Lint and dust should not reach the bare underside of the lower-leg board in an adjustable bed, and the board should look finished from below. The board starts 18 mm from the knee hinge line. The border's cloth is turned under it and ends 90 mm inside the deck's edge, which lies 525 mm from the hinge line and 750 mm each side of the middle. Steel tubes are bolted up against the covered board by M6 screws at 250 and 570 mm each side of the middle, 78 and 413 mm from the hinge line. Four nut flanges, 19 mm across, stand 1.3 mm below the board 202 mm from the middle, at 361.2 and 388.8 mm. It carries no load. Quantity: 20,000 a year.

With no load to carry, the cover can be a black non-woven cloth 0.5 mm thick. It is glued to the board and then trapped between board and tubes, where so thin a layer hardly affects the bolted joint. Non-woven does not fray, so the edges need no hem.

The sheet is 1,320 x 417 mm. It begins with the board and stops where the turned-under border cloth ends, so the two meet without a double layer. Eight 8 mm holes let the tube screws through without winding up the cloth. Four 20 mm holes clear the nut flanges, which would otherwise lift it. Everything is flat, so outline and holes are cut in one pass.

The part in FreeCAD (millimetres):

```python
"""Calf dust cover."""

import FreeCAD as App
import Part
from FreeCAD import Vector

WIDTH, CALF = 1500, 525
DUST = 0.5
GAP = 18
PANEL_IN = 35
BORDER = 90
PANEL = CALF - GAP - PANEL_IN
MEMBER = (60, 30, 2.5)
RAIL_CAP = 5
BAR = (30, 30, 2)
EDGE_IN, EDGE_END, LAND = 46, BORDER + RAIL_CAP, 2  # a rail's end from the hinge, from the deck's end and from its last tube
EDGE = CALF - EDGE_END
TUBE_IN, TUBE_OUT = EDGE_IN + LAND, EDGE_IN + LAND + MEMBER[0]
TUBE_Y = (TUBE_IN + TUBE_OUT) / 2
CROSS_TUBE_Y = EDGE - LAND - BAR[0] / 2
BOLT_X = (-570, -250, 250, 570)
TEE_HOLE = 8
TEE_SEAT = 20
HOOP_W = 510
ROD_R = 15
BRACKET_X, BRACKET_Y = HOOP_W / 2 - ROD_R - 1, CALF - 150
BRACKET_SCREWS = [(-37, -13.8), (-37, 13.8)]
SIDES = (-1, 1)

RETAINER_HOLES = [(s * (BRACKET_X + x), BRACKET_Y + y) for s in SIDES for x, y in BRACKET_SCREWS]
TEE_NUTS = [(x, y) for y in (TUBE_Y, CROSS_TUBE_Y) for x in BOLT_X]

length = PANEL - (BORDER - PANEL_IN)
width = WIDTH - 2 * BORDER

# Begins at the gap behind its hinge
sheet = Part.makeBox(width, length, DUST, Vector(-width / 2, GAP, 0))
holes = [Part.makeCylinder(TEE_HOLE / 2, DUST, Vector(x, y, 0)) for x, y in TEE_NUTS]
holes += [Part.makeCylinder(TEE_SEAT / 2, DUST, Vector(x, y, 0)) for x, y in RETAINER_HOLES]

result = sheet.cut(holes)
Part.show(result)
```
